Buyers of our sander use plain paper, so the carton needs something that pierces the dust holes once a sheet is clamped on: they set the sander on it and press, with 150 N at most. The pad is 102 x 114 mm and 6 mm thick, with eight 9 mm holes on a grid of 35.5 mm along the 102 mm side and 42 mm along the other, the middle place left out; behind each hole there is free depth to 8 mm from the pad's face, and beside the pad nothing may stand higher than 12 mm above that face, where the clamp levers begin. It may lie loose or be fixed to a bench, and 100,000 are needed a year.

The user can't see the holes while pressing, so the punch has to find the pad by itself. Three tabs, 21 mm wide and 11 mm high, stand 0.2 mm off the pad's edges, two on one side and one on the next. Pushed into that corner, the sander is located both ways, and the other two sides stay open for easy placing.

The eight pins are 8 mm thick, 0.5 mm clear all round in the pad's holes. They stand 7.8 mm high, through the foam and just short of the 8 mm limit, and end in a 3 mm cone that starts the tear at a point.

It is one ABS moulding on a 106 x 118 x 2.5 mm base. The pins are hollow from below, with a 4 mm core, so that they don't sink. Two countersunk holes let it be screwed to a bench.

CAD program (CadQuery, mm):

```python
"""Paper punch, about the pad's centre. Its underside is at z = 0, and the pad's face rests at z = PUNCH_T."""

import cadquery as cq

DRAFT = 0.6  # degrees, on the tabs
PAD_L = 102
PAD_W = 114
PUNCH_T, TAB_L, TAB_T, TAB_TOP, TAB_Y = 2.5, 21, 2.4, 13.5, 30
PIN_D = 8
DUST_HOLES = [(35.5 * i, 42 * j) for i in (-1, 0, 1) for j in (-1, 0, 1) if i or j]

EDGE_X, EDGE_Y = PAD_L / 2, PAD_W / 2

punch_hollows = cq.Workplane("XY").pushPoints(DUST_HOLES).circle(2).extrude(PUNCH_T + 4.5, taper=1)

part = (
    cq.Workplane("XY")
    .box(PAD_L + 4, PAD_W + 4, PUNCH_T, centered=(True, True, False))
    .edges("|Z")
    .fillet(7)
    .translate((-0.75, -0.75, 0))
)

tab = cq.Sketch().rect(TAB_L, TAB_T).vertices().fillet(1)
tabs = [
    cq.Location((-EDGE_X - 0.2 - TAB_T / 2, y, 0), (0, 0, 1), 90) for y in (-TAB_Y, TAB_Y)
] + [cq.Location((0, -EDGE_Y - 0.2 - TAB_T / 2, 0))]
for loc in tabs:
    part = part.union(
        cq.Workplane("XY", origin=(0, 0, PUNCH_T))
        .placeSketch(tab.moved(loc))
        .extrude(TAB_TOP - PUNCH_T, taper=DRAFT)
    )

# hollow pins
pin = (
    cq.Workplane("XZ")
    .polyline([(0, 0), (PIN_D / 2, 0), (PIN_D / 2 - 0.1, 4.8), (0.3, 4.8 + 3), (0, 4.8 + 3)])
    .close()
    .revolve(360, (0, 0, 0), (0, 1, 0))
)
for x, y in DUST_HOLES:
    part = part.union(pin.translate((x, y, PUNCH_T)))
part = part.cut(punch_hollows)

result = (
    part.copyWorkplane(cq.Workplane("XY", origin=(0, 0, PUNCH_T)))
    .pushPoints([(-43, 21), (43, -21)])  # to screw it to a bench
    .cskHole(2 * 2.5, 2 * 4.4, 90)
)
```
